- Eight of these feet ring the underside of an indoor robot. They hang clear of the floor and catch the robot when someone pushes it over.
- Above: a 5 mm steel plate whose lower face is 70 mm above the floor, with a 6.6 mm hole for each foot. The plate's rim is 13 mm outboard of the hole's axis.
- Around: a plastic cover, 42 to 45.5 mm above the floor, with a 33 mm opening on the same axis.
- Below: the robot drives over 15 mm door thresholds, which the foot must not touch. It should catch the tilt as early as that allows.
- Load: at worst the whole robot, 470 N, on one foot, while it slides sideways on stone or tile. It must not scratch the floor.
- 8,000 a year.

The foot must slide on stone without marking it, so I turn it from acetal bar. A length of 53 mm puts its end 17 mm above the floor, 2 mm clear of the threshold.

At 30 mm across it passes the 33 mm opening with 1.5 mm all round. Sliding with a friction of 0.3 gives 140 N at the end, or 7.5 N m at the plate. The section's modulus is 2,650 mm³, so the stress is about 3 MPa. The wide top also keeps the pull on the screw to about 580 N (7.5 N m / 13 mm, since the plate ends 2 mm short of the foot's outboard edge).

One M6 thread, 22 mm deep, holds it from above; acetal threads need that length more than metal ones do. The lower rim has a 3 mm chamfer, because a tilting robot lands on that edge first. The top rim is only broken by 0.5 mm.

CAD program (build123d, mm):

```python
"""Skid. Its lower end is at z = 0, 17 mm above the floor; PLATE_Z and SKID_GAP are heights above the floor."""

import math
from dataclasses import dataclass
from build123d import *

SKID_D, SKID_GAP, SKID_CHAMFER = 30, 17, 3  # they clear a 15 mm threshold
PLATE_Z = 70
LOW = (Align.CENTER, Align.CENTER, Align.MIN)


def tan(degrees):
    return math.tan(math.radians(degrees))


def pin(start, way, length, d, draft=0.0):
    """A round pin that is d across at its start and widens by the draft."""
    plane = Plane(start, z_dir=way)
    return Solid.make_cone(d / 2, d / 2 + length * tan(draft), length, plane) if draft else Solid.make_cylinder(d / 2, length, plane)


@dataclass
class Bore:
    """A drilled hole; with thread, it is tapped M d that deep."""
    at: tuple
    way: tuple
    d: float
    depth: float
    thread: float = 0
    reamed: bool = False

    def cut(self):
        add(pin(self.at, self.way, self.depth, self.d - PITCH[self.d] if self.thread else self.d), mode=Mode.SUBTRACT)
        if self.thread:
            add(pin(self.at, self.way, self.thread, self.d), mode=Mode.SUBTRACT)


PITCH = {3: 0.5, 4: 0.7, 5: 0.8, 6: 1, 8: 1.25}
DOWN = (0, 0, -1)
SKID_LENGTH = PLATE_Z - SKID_GAP
SKID_BORE = Bore((0, 0, SKID_LENGTH), DOWN, 6, 26, 22)

with BuildPart() as skid:
    Cylinder(SKID_D / 2, SKID_LENGTH, align=LOW)
    chamfer(skid.edges().sort_by(Axis.Z)[0], SKID_CHAMFER)
    chamfer(skid.edges().sort_by(Axis.Z)[-1], 0.5)
    SKID_BORE.cut()

result = skid.part
```
